In a gas chromatograph's injection port at 300 C, this body holds a glass liner of 6.3 x 78.5 mm, its 6 x 1.5 mm O-ring and a septum of 11 x 3 mm, and must seal helium at 7 bar. Heights count from its foot, where a nut with an M12 x 1 thread presses a gold-plated disc of 10.6 mm against it: a heating block 40 mm across, bored 12.1 mm, ends at 58 with M3 threads 15 mm either side of the axis, under a 1 mm hanger plate, through which the leads of its heater and sensor rise in 3.1 mm holes, 13 mm either side of the axis and square to the screws; a bracket with a 20.1 mm hole centres on the body from 85 to 88; and an M14 x 1 septum nut, its head 4.5 mm high, must end at 96. Supply, septum purge and split vent each arrive by a braze socket of 3.2 mm, and with two ports per instrument 2,000 are needed a year.

Apart from the gas ports and a few holes in the flange, everything is round about one axis, so I turn the body from 316 bar, from both ends, and drill the ports in a jig. The steel stands 300 C and can be brazed.

The liner has a 6.6 mm bore. At 73 mm this widens to 8.8 for the O-ring, from 75 to 76.1 to 9.6, at 20 degrees to the axis, and at 83 to 11.1 for the septum. The liner ends at 78.5, which sets the ports: supply at 77, just below its mouth; purge at 81.2, above it and under the septum; split vent at 67, below the O-ring, where gas returns round the liner. The O-ring, about 9.2 mm across on the liner, is pushed in from above. If the 8.8 bore went up to 83, its sharp edge would cut the ring, which is 0.4 mm wider, and so would the mouths of the purge and supply ports. The 9.6 bore lets the ring pass all three with 0.2 mm to spare all round, and only the taper below them squeezes it. The septum keeps a ledge 0.7 mm wide.

At the foot only a narrow bead touches the gold, from 6.6 to 7.4 mm across, or 8.8 mm2. A nut drawn up with 3 N m presses with about 1.25 kN, so the bead bites at some 140 MPa.

A flange of 40 x 3 mm bolts to the heating block through the hanger. The neck above is 20 mm, to centre the bracket, and its rim at 91.5 stops the septum nut.

CAD program (OpenSCAD, mm):

```openscad
/*
Inlet body. Split inlet for a liner of 6.3 x 78.5 and a septum of 11; M14 x 1 above and M12 x 1 below. The bead at its foot, 9 mm2, bites the gold seal at 3 N m.
Carrier gas enters below the liner's mouth, and the purge leaves above it, right under the septum.
z = 0 is the heating block's top, 58 above the body's foot.
*/

$fn = 96;
eps = 0.01;

SHEET = 1;
CLEAR_M3 = 3.4;
INLET_BOTTOM = -58;
SEPTUM_Z = 25;
SEPTUM_SEAT = 27.5;
INLET_RIM = 33.5;
INLET_FLANGE = [SHEET, 4];
SEPTUM_THREAD = 14;
INLET_D = 40;
INLET_NECK_D = 20;
INLET_PORTS = [[45, 19], [135, SEPTUM_Z - 1.8], [135, 9]];  // angle and level
STUB_SEAT = [3.3, 2.5];  // diameter and depth
INLET_POCKETS = [[13, 0], [-13, 0]];  // places of the heating block's pockets for heater and sensor; only their leads pass the flange
INLET_SCREWS = [[0, -15], [0, 15]];

low = INLET_BOTTOM;
under = INLET_FLANGE[0];
over = INLET_FLANGE[1];
r = INLET_D / 2;
neck = INLET_NECK_D / 2;
nut = SEPTUM_THREAD / 2;

// Holes through the flange at these places.
module flange_holes(places, d) {
    for (p = places)
        translate([p[0], p[1], under - eps])
            cylinder(d = d, h = over - under + 2 * eps);
}

// A hole down from z = 0 that ends in the drill's point.
module drill_point(d, depth) {
    rotate_extrude()
        polygon([[0, -depth - 0.3 * d], [d / 2, -depth], [d / 2, eps], [0, eps]]);
}

// Gas ports into the neck, each with a seat for its stub.
module inlet_ports() {
    for (port = INLET_PORTS)
        rotate([0, 0, port[0]])
            translate([neck, 0, port[1]])
                rotate([0, 90, 0]) {
                    translate([0, 0, -8])
                        cylinder(d = 1.6, h = 8 + eps);
                    drill_point(STUB_SEAT[0], STUB_SEAT[1]);
                }
}

module body() {
    rotate_extrude()
        polygon([
            [3.3, low], [3.7, low], [4.1, low + 0.4], [5.4, low + 0.4], [6, low + 1],
            [6, low + 9], [5.3, low + 9], [5.3, low + 11], [6, low + 11],
            [6, under], [r, under], [r, over], [neck, over],
            [neck, INLET_RIM - 0.5], [neck - 0.5, INLET_RIM], [nut, INLET_RIM],
            [nut, SEPTUM_SEAT + 1.5], [nut + 0.2, SEPTUM_SEAT + 1.5],
            [nut + 0.2, SEPTUM_SEAT - 0.5], [5.55, SEPTUM_SEAT - 0.5],
            // the O-ring passes the ports freely, and a lead-in of 20 degrees squeezes it into its seat
            [5.55, SEPTUM_Z], [4.8, SEPTUM_Z], [4.8, 18.1], [4.4, 17], [4.4, 15], [3.3, 15]
        ]);
}

difference() {
    body();
    flange_holes(INLET_SCREWS, CLEAR_M3);
    flange_holes(INLET_POCKETS, 3.1);
    inlet_ports();
}
```
